A second keyboard and mouse are connected at the rear of a rack console through this part, which takes two USB type A plugs, 12 x 4.5 mm each. It is soldered to a circuit board and reaches through a cut-out 15 mm wide and 16.1 mm high in a 1 mm earthed steel panel, flush with its outside; the shield has to touch the panel so that static goes to earth there and not into the board. Depth behind the panel is free up to 25 mm. We need 2,000 a year for indoor use.

The cut-out is narrow and tall, so the two ports go one above the other in a single shielded block, bought from the catalogue. The shield measures 14.5 x 15.6 mm and is 17 mm deep. It has 0.25 mm of room on every side, which spring fingers bridge to earth the shield at the panel.

The mouths are 12.5 x 5.1 mm, half a millimetre over the plug's width, and 9 mm deep. Their middles are 8.4 mm apart, which leaves 3.3 mm between the openings and about 1 mm of wall outside them.

Each mouth has a tongue 11.1 mm wide and 1.8 mm thick, off centre, so that a plug goes in one way up only. It ends 0.6 mm behind the face, where the plug's shell meets the mouth first.

The part in CadQuery (millimetres):

```python
"""Console USB socket."""

import cadquery as cq

THIN = 1
PORT_PLAY = 0.25
USB_SIZE = (14.5, 15.6)


def shielded(wide, high, deep):
    """A socket's shield, whose spring fingers bear in the panel's cut-out."""
    fingers = cq.Workplane("XY", origin=(0, 0, -THIN / 2))
    return (
        cq.Workplane("XY")
        .rect(wide, high)
        .extrude(-deep)
        .union(fingers.box(wide + 2 * PORT_PLAY, high - 8, 0.8))
        .union(fingers.box(wide - 8, high + 2 * PORT_PLAY, 0.8))
    )


def usb_mouth(body, y):
    """USB type A."""
    opening = cq.Workplane("XY").center(0, y).rect(12.5, 5.1).extrude(-9)
    tongue = (
        cq.Workplane("XY", origin=(0, 0, -9))
        .center(0, y + 1)
        .rect(11.1, 1.8)
        .extrude(9 - 0.6)
    )
    return body.cut(opening).union(tongue)


usb = shielded(*USB_SIZE, 17)
usb = usb_mouth(usb, 4.2)
usb = usb_mouth(usb, -4.2)

result = usb
```
